Three equal gears surround the motor's pinion in a robot reducer, and each drives a crank. I need that gear, 9,000 a year.

The pinion has 20 teeth, module 1.5, 20° pressure angle, 78.75 mm from the gear's axis. The reduction is 4.25. The other two gears stand 136.4 mm away, centre to centre. The crank carries a 17 tooth spline, 28 × 1.5 but with 25° flanks, ground on its tips to 28 mm, with 16 mm between its two circlips.

All three cranks must stay in step, whichever way a fitter puts the gears on. The pinion is pushed in endwise with the motor, whose axis may be 0.1 mm off.

At starts the mesh carries 2,000 N, which is 127 Nm at the crank, at 600 rpm in oil. Little backlash can be allowed.

A reduction of 4.25 from 20 teeth makes 85, and 85 is five times the spline's 17. With a tooth set in line with a spline gap, every one of the 17 positions is in time, so no mark is needed. The tip diameter of 130.5 mm leaves 5.9 mm to the next gear.

The teeth are thinned by 0.1 mm, which lets the pinion sit slightly off its axis without binding.

I use 16MnCr5, forged, spline broached, teeth hobbed and the whole carburised. It is quenched on a splined plug that keeps the hub to size, then the teeth are ground true to the spline. The spline centres on the crank's ground tips.

The gear fills the 16 mm between the circlips. Both sides are dished by 2 mm between a 48 mm hub and a 110 mm rim, so only those two lands need grinding. Leads of 1.5 mm on teeth and spline ease assembly.

CAD program (CadQuery, mm):

```python
"""Planet gear."""

import math
import cadquery as cq

MODULE = 1.5
PLANET_TEETH = 85
PRESSURE_ANGLE = 20
BACKLASH = 0.1  # off the teeth of each gear, so that the motor may hold the pinion 0.1 off the axis
SPLINE_TEETH = PLANET_TEETH // 5  # five gear teeth to each, so a planet gear is in time however it goes on
SPLINE_D = 28
SPLINE_FIT = 0.01
SPLINE_ANGLE = 25  # as on the crank's spline, in place of the standard's 30 degrees
SPLINE_BORE = MODULE * (SPLINE_TEETH - 1.5)
GEAR_W = 16
GEAR_HUB_D, GEAR_RIM_D, GEAR_DISH = 48, 110, 2
GEAR_LEAD = 1.5  # on the ends of the teeth and of the spline


def polar(r, angle):
    return r * math.cos(math.radians(angle)), r * math.sin(math.radians(angle))


def round_piece(*corners):
    """A round piece about Z. A corner of its half section is (diameter, z)."""
    return cq.Workplane("XZ").polyline([(d / 2, z) for d, z in corners]).close().revolve(360, (0, 0, 0), (0, 1, 0))


def tooth_half_angle(r, teeth, pressure_angle, thinned):
    """Half the angle that an involute tooth fills at radius r, in degrees."""
    pitch_r, alpha = MODULE * teeth / 2, math.radians(pressure_angle)
    beta = math.acos(min(pitch_r * math.cos(alpha) / r, 1))
    return math.degrees((math.pi * MODULE / 2 - thinned) / (2 * pitch_r) + math.tan(alpha) - alpha - math.tan(beta) + beta)


def toothed(teeth, pressure_angle, thinned, tip_d=None, root_d=None):
    """Outline of a spur gear or spline, with a tooth on +x, on the gear's lower face."""
    tip, root = (tip_d or MODULE * (teeth + 2)) / 2, (root_d or MODULE * (teeth - 2.5)) / 2
    foot = max(root, MODULE * teeth / 2 * math.cos(math.radians(pressure_angle)))
    middle = (2 * foot + tip) / 3
    half = [tooth_half_angle(r, teeth, pressure_angle, thinned) for r in (foot, middle, tip)]
    outline = cq.Workplane("XY", origin=(0, 0, -GEAR_W / 2)).moveTo(*polar(foot, -half[0]))
    for k in range(teeth):
        a, b = 360 * k / teeth, 360 * (k + 1) / teeth
        outline = (
            outline
            .threePointArc(polar(middle, a - half[1]), polar(tip, a - half[2]))
            .threePointArc(polar(tip, a), polar(tip, a + half[2]))
            .threePointArc(polar(middle, a + half[1]), polar(foot, a + half[0]))
            .threePointArc(polar(root, (a + b) / 2), polar(foot, b - half[0]))
        )
    return outline.close()


def make_planet_gear():
    """A tooth and a spline gap lie on +x; z = 0 is the middle plane."""
    tip, top = MODULE * (PLANET_TEETH + 2), GEAR_W / 2
    gear = toothed(PLANET_TEETH, PRESSURE_ANGLE, BACKLASH).extrude(GEAR_W)
    gear = gear.cut(toothed(SPLINE_TEETH, SPLINE_ANGLE, 0, SPLINE_D + SPLINE_FIT, SPLINE_BORE).extrude(GEAR_W))
    dish = round_piece((GEAR_HUB_D, top), (GEAR_HUB_D + 4 * GEAR_DISH, top - GEAR_DISH), (GEAR_RIM_D - 4 * GEAR_DISH, top - GEAR_DISH), (GEAR_RIM_D, top))
    tooth_lead = round_piece((tip - 2 * GEAR_LEAD, top), (tip + 2 * GEAR_LEAD, top - 2 * GEAR_LEAD), (tip + 2 * GEAR_LEAD, top))
    spline_lead = round_piece((SPLINE_BORE + 2 * GEAR_LEAD, top), (SPLINE_BORE - 2 * GEAR_LEAD, top), (SPLINE_BORE - 2 * GEAR_LEAD, top - 2 * GEAR_LEAD))
    for cutter in (dish, tooth_lead, spline_lead):  # dished faces and lead-ins
        gear = gear.cut(cutter).cut(cutter.mirror("XY"))
    return gear


result = make_planet_gear()
```
